Four of these keep a round glass pane in its plastic lid frame if the adhesive tape above it ever lets go. Take the pane's axis and underside as datum, with x pointing outwards through the clip.

The pane has a radius of 167 mm and weighs 3.7 kg. The frame has two bosses for 3.5 mm screws at x 172, y ±9, ending level with the pane's underside. A rubber sealing lip touches the pane out to radius 163 and must not be disturbed. The cabinet top is 8 mm below the pane when the lid is shut, and the pane can sink 1.3 mm under vacuum; screw heads take 2.9 mm.

Each clip must carry a quarter of the pane, 9 N. It must not scratch or chip the glass. Traces of acid and ethanol vapour may reach it. That makes 4,000 a year.

Glass wants a soft support, and the vapour rules out plain steel, so the clip is polypropylene. A flat shape is enough, because bosses and pane end at the same level. It is cut from 2 mm sheet with a steel-rule die, a cheap tool that suits 4,000 a year.

The clip is 14.5 × 32 mm. Its inner edge lies at 163.5 mm, just outside the sealing lip, and reaches 3.5 mm under the pane at the middle. With the screw head it hangs 4.9 mm below the pane, which leaves 1.8 mm to the cabinet when the pane has sunk.

If the tape fails, 9 N acts about 7 mm from the screws. On the 24 mm of width left at the holes this gives 63 / (24 × 2² / 6) = 4 MPa, which polypropylene bears easily. The holes are 4 mm, with at least 4 mm of material round them, so the die cuts cleanly.

The model, in CadQuery:

```python
"""Glass clip. It lies on +x, with the pane's axis at the origin. Its own underside is z = 0, and the pane's is z = 2."""

import cadquery as cq

CLIP_R = (163.5, 178)
CLIP_W = 32
CLIP_T = 2
CLIP_CORNER = 2
CLIP_HOLES, CLIP_HOLE_D = [(172, y) for y in (-9, 9)], 4

result = (
    cq.Workplane("XY")
    .moveTo(sum(CLIP_R) / 2, 0)
    .rect(CLIP_R[1] - CLIP_R[0], CLIP_W)
    .extrude(CLIP_T)
    .edges("|Z")
    .fillet(CLIP_CORNER)
    .cut(
        cq.Workplane("XY")
        .pushPoints(CLIP_HOLES)
        .circle(CLIP_HOLE_D / 2)
        .extrude(CLIP_T)
    )
)
```
